Two taper roller bearings in the elbow of a robot arm need a fixed distance between their inner rings, which sets their preload. The rings' facing ends are 140.5 mm apart and 66 mm across, with the cages just outside them; the shaft between is 55 mm, its leading end 50 mm, with a 1 mm chamfer on the step between the two, and the housing around it has an 86 mm bore, left as cast, with a grease hole at mid-length. The shaft goes in last, through both bearings, when nobody can reach the part to line it up; allow 50 kN for the nut's clamping. One per robot, 60 a year.

Preload depends on length alone, so this is a plain tube, turned and then ground to length at assembly. The nominal length is 140.5 mm.

Its ends are 64 mm across, so they press on the inner rings and stay clear of the cages. With a 55.2 mm bore the wall is 4.4 mm. At 50 kN it sees about 60 MPa, and 42CrMo4 takes that easily. But it shortens by about 0.03 mm, which adds to the preload, so it is ground 0.03 mm longer than the clamped length that the preload asks for.

Until the shaft arrives, the tube lies loose in the housing. A collar in the middle, 82 mm across and 40 long, lets it drop by only 2 mm. The shaft's 50 mm end has 2.6 mm of room all round in the bore, so it enters; the 55 mm step behind it has to lift the tube into line. The 1 mm chamfers on step and tube, with the 0.1 mm of play, catch a drop of 2.1 mm, only 0.1 mm more than there is, and the cast bore can vary by more than that. The step could then strike the tube's end, so the shaft's designer is asked for a 2.5 mm chamfer there, right down to the 50 mm end. With the tube's own 1 mm and the play, that catches a drop of 3.6 mm, which leaves 1.6 mm for the casting. The gap round the collar also lets grease from the hole pass to both bearings.

The part in CadQuery (millimetres):

```python
"""Elbow spacer."""

import cadquery as cq

LEAD_IN = 1  # chamfer on each outside corner

TAPER_BORE = 55  # bore
TAPER_T = 22.75  # width in all, back to back
TAPER_B = 21  # width of the inner ring
ELBOW_PIVOT_NEAR, ELBOW_PIVOT_FAR = -140, 65
BEARING_DEEP = 34
EYE_CORE = 86


def cone_spacer(near, far):
    """Between the cones, ground to the length that gives their preload. Its collar keeps it in line until the shaft is in."""
    half = (far - near) / 2 - BEARING_DEEP + TAPER_T - TAPER_B
    collar = min(half - 3.75, 20)
    ring = (
        cq.Workplane("XY")
        .cylinder(2 * collar, (EYE_CORE - 4) / 2)
        .faces("|Z")
        .edges()
        .chamfer(LEAD_IN)
    )
    return (
        cq.Workplane("XY")
        .cylinder(2 * half, 64 / 2)
        .union(ring)
        .faces(">Z")
        .workplane()
        .hole(TAPER_BORE + 0.2)
        .faces("<Z or >Z")
        .edges()
        .chamfer(LEAD_IN)
    )


result = cone_spacer(ELBOW_PIVOT_NEAR, ELBOW_PIVOT_FAR)
```
